- Carries the servo motor that turns a robot's forearm through a toothed belt, and lets the fitter tension that belt.
- Datum: the axis of the driven wheel; distances down and to each side.
- Motor: 60 mm square, pilot 50 mm, four M5 screws on a 70 mm circle at 45°. It clamps through its own 8 mm flange. Its shaft is 58.9 down, and needs 2 mm of travel up and down.
- Housing: four faced ledges in one plane, with M5 threads 44 to each side, 18 and 46 down.
- A turning cable sleeve of 25 mm diameter passes through the plate's plane on the datum axis.
- Walls: 64 to each side, narrowing to 48 lower than 67 down.
- The belt pulls about 100 N upward.
- Inside a sealed box. 300 a year.

The belt's pull is small, so the plate's thickness is set by the motor's threads. At 6 mm, S235 gives an M5 screw enough turns, and no nuts are needed.

The plate slides on the ledges. Four upright slots, 5.5 mm wide, give ±2 mm of travel. Their screws stand 44 mm out, beside the motor, so they can be tightened with the belt already on.

The outline is 104 mm wide at the ledges and narrows to 62 mm round the lower half of the motor, where the walls close in. A notch in the top edge ends 24 mm below the wheel's axis. It clears the sleeve by 11.5 mm, or 9.5 with the plate slid fully up.

Laser cutting makes outline, slots and the 50.4 mm pilot hole in one go. Only the four threads are added, then zinc.

The model, in CadQuery:

```python
"""Drive plate. The wheel's axis is at x = 0, y = 160, with y up; z = 0 lies on the ledges."""

import math
import cadquery as cq

ELBOW_RISE = 160
CLEAR = {3: 3.4, 4: 4.5, 5: 5.5, 6: 6.6, 8: 9, 10: 11, 12: 13.5, 14: 15.5, 16: 17.5}
MOTOR_200 = dict(pilot=50, screw=5, pitch=70)
BELT_PITCH = 3  # HTD 3M
J4_TEETH = (64, 40, 92)


def belt_centres(teeth):
    big, small = (n * BELT_PITCH / (2 * math.pi) for n in teeth[:2])
    span = teeth[2] * BELT_PITCH / 2
    for _ in range(20):
        lean = math.asin((big - small) / span)
        span = (teeth[2] * BELT_PITCH - big * (math.pi + 2 * lean) - small * (math.pi - 2 * lean)) / (2 * math.cos(lean))
    return span


DRIVE_T = 6
J4_MOTOR_Z = ELBOW_RISE - belt_centres(J4_TEETH)
LEDGE_SCREWS = [(44, 142), (-44, 142), (-44, 114), (44, 114)]  # outside the belt and the motor

DRIVE_HALF = [(31, 69), (31, 98), (52, 106), (52, 151), (24, 151), (14, 136)]
SLIDE = 2  # belt adjustment each way

# carries the J4 motor, and slides on the ledges to tension its belt
plate = (
    cq.Workplane("XY")
    .polyline(DRIVE_HALF + [(-x, y) for x, y in DRIVE_HALF[::-1]])
    .close()
    .extrude(DRIVE_T)
    .edges("|Z and (not <Y)")
    .fillet(4)
    .edges("|Z and <Y")
    .fillet(5)
)

plate = (
    plate.faces(">Z")
    .workplane(origin=(0, 0, 0))
    .pushPoints(LEDGE_SCREWS)
    .slot2D(2 * SLIDE + CLEAR[5], CLEAR[5], 90)
    .cutThruAll()
)

plate = (
    plate.faces(">Z")
    .workplane(origin=(0, J4_MOTOR_Z, 0))
    .circle(MOTOR_200["pilot"] / 2 + 0.2)
    .cutThruAll()
    .polarArray(MOTOR_200["pitch"] / 2, 45, 360, 4)
    .hole(MOTOR_200["screw"])
)

result = plate
```
